- Seals the lid of a cast electrical box on a robot's base against dust and splashes.
- Box rim: 156 × 256 mm outside with 14 mm corner radii, wall 5 mm. A lug 12 mm square fills each inner corner.
- Lid: flat, the same outline. Rim and lid stand upright, on the side of the base.
- Four spacers, 8 mm outside and 2 mm long, stand round the lid screws on a 134 × 234 mm rectangle. They set the gap between rim and lid.
- The lid comes off for service and goes back on the same seal.
- Two boxes to a robot: 600 pieces a year.

The spacers fix the gap at 2 mm, so the free thickness decides the seal. Closed-cell foam 3 mm thick is squeezed by a third, enough to follow the rim, and the spacers stop anyone from crushing it.

It is cut in one stroke on a steel-rule die. The outline follows the box. The opening is 146 × 246 mm, which leaves a 5 mm band along the wall. In the corners the opening is cut off straight, 24 mm along each side. The foam then covers the lugs and keeps about 4.7 mm of web inside each 7.5 mm spacer hole, where a square corner would leave no foam round the spacer. The spacers are separate sleeves that nothing else holds until the screws are in, so they cannot locate the gasket: with a plain back and 8 mm holes, both could drop off the upright rim while the lid goes on. The foam therefore has a self-adhesive back, which sticks to the rim, and its holes are 0.5 mm narrower than the spacers, to grip them. The face toward the lid is plain, so seal and spacers stay on the box when the lid comes off.

The part in FreeCAD (millimetres):

```python
"""Lid gasket."""

import FreeCAD as App
import Part
from FreeCAD import Vector


def corners_of(width, height):
    return [(i * width / 2, j * height / 2) for i, j in ((1, 1), (-1, 1), (-1, -1), (1, -1))]


BOX_SIZE = (156, 256)
BOX_WALL = 5
BOX_CORNER = 14
GASKET_T, GASKET_CORNER, LID_SPACER = 3, 24, (5.3, 8, 2)  # the spacers let the foam be squeezed by a third
SPACER_GRIP = 0.5  # how much narrower the foam's holes are than the spacers, to hold them
LID_BOLTS = corners_of(134, 234)


def block(size, z0, z1):
    """A box centred on the z axis, from z0 to z1."""
    width, height = size
    return Part.makeBox(width, height, z1 - z0, Vector(-width / 2, -height / 2, z0))


def upright_edges(shape):
    return [e for e in shape.Edges if abs(e.Vertexes[0].Z - e.Vertexes[-1].Z) > 1e-6]


def slab(size, corner, z0, z1):
    """A rectangle with round corners, extruded from z0 to z1."""
    body = block(size, z0, z1)
    return body.makeFillet(corner, upright_edges(body))


opening = block([v - 2 * BOX_WALL for v in BOX_SIZE], 0, GASKET_T)
opening = opening.makeChamfer(GASKET_CORNER, upright_edges(opening))

part = slab(BOX_SIZE, BOX_CORNER, 0, GASKET_T)  # the face on z = 0 is self-adhesive and sticks to the rim
part = part.cut(opening)
for x, y in LID_BOLTS:
    part = part.cut(Part.makeCylinder((LID_SPACER[1] - SPACER_GRIP) / 2, GASKET_T, Vector(x, y, 0)))

result = part
Part.show(result)
```
